- Two of these carry a lift-out work shelf in a washing tank, one on each long wall.
- The tank is 522.6 mm wide and 1,060 mm long inside. The shelf's left end stands 6 mm from the tank's left end; a pump fills the right end.
- The shelf is 810 x 500 mm. It stands on the lower edges of its flanges, which are 1.2 mm thick and 30 mm high, 139 mm above the tank floor.
- It must not slide lengthwise, yet must lift out by hand. Sideways it may drift until it touches a wall.
- Worst load: 500 N, all on one ledge.
- Surroundings: alkaline degreaser with grit in it.
- Quantity: 6,000 a year.

The shelf can drift 22.6 mm away from one wall, which puts the far side of its flange 23.8 mm out. A 30 mm wide ledge still catches it.

Each ledge is an angle of 2 mm DC01, laser-cut, bent, spot-welded to the wall and powder coated. The other leg hangs 30 mm down the wall and gives the welds a flat lap. With the shelf drifted, the load makes 500 N x 23 mm = 11,500 N mm. Spread by the flange over 810 mm of 2 mm plate (540 mm³), that is 21 MPa.

Both ends turn up 15 mm as stops, 814 mm apart, so the shelf has 2 mm of play at each end and cannot slide toward the pump. The stops are 24 mm wide and begin 6 mm from the wall, clear of the long bend. They are bent first. The ledge is symmetrical, so the same piece fits either wall when turned round.

The part in CadQuery (millimetres):

```python
"""Ledge."""

import cadquery as cq

PLATE = 2
RACK_L = 810
LEDGE = 30
RACK_PLAY, STOP_W, STOP_H = 2, 24, 15  # the ledges' end stops

BEND = PLATE  # inner bend radius


def block(length, width, height, y, z):
    """A block centred along x, with its low side at y and z."""
    return cq.Workplane(origin=(0, y, z)).box(length, width, height, centered=(True, False, False))


angle = (
    block(RACK_L, LEDGE, LEDGE, -LEDGE, -LEDGE)
    .edges("|X and >Y and >Z")
    .fillet(BEND + PLATE)
    .cut(
        block(RACK_L, LEDGE - PLATE, LEDGE - PLATE, -LEDGE, -LEDGE)
        .edges("|X and >Y and >Z")
        .fillet(BEND)
    )
)

# both ends turn up as stops for the shelf
end = (RACK_L + PLATE) / 2 + RACK_PLAY
stops = (
    block(2 * end + PLATE, STOP_W, STOP_H + PLATE, -LEDGE, -PLATE)
    .edges("|Y and <Z")
    .fillet(BEND + PLATE)
    .cut(
        block(2 * end - PLATE, STOP_W, STOP_H, -LEDGE, 0)
        .edges("|Y and <Z")
        .fillet(BEND)
    )
)

ledge = angle.union(stops)

result = ledge
```
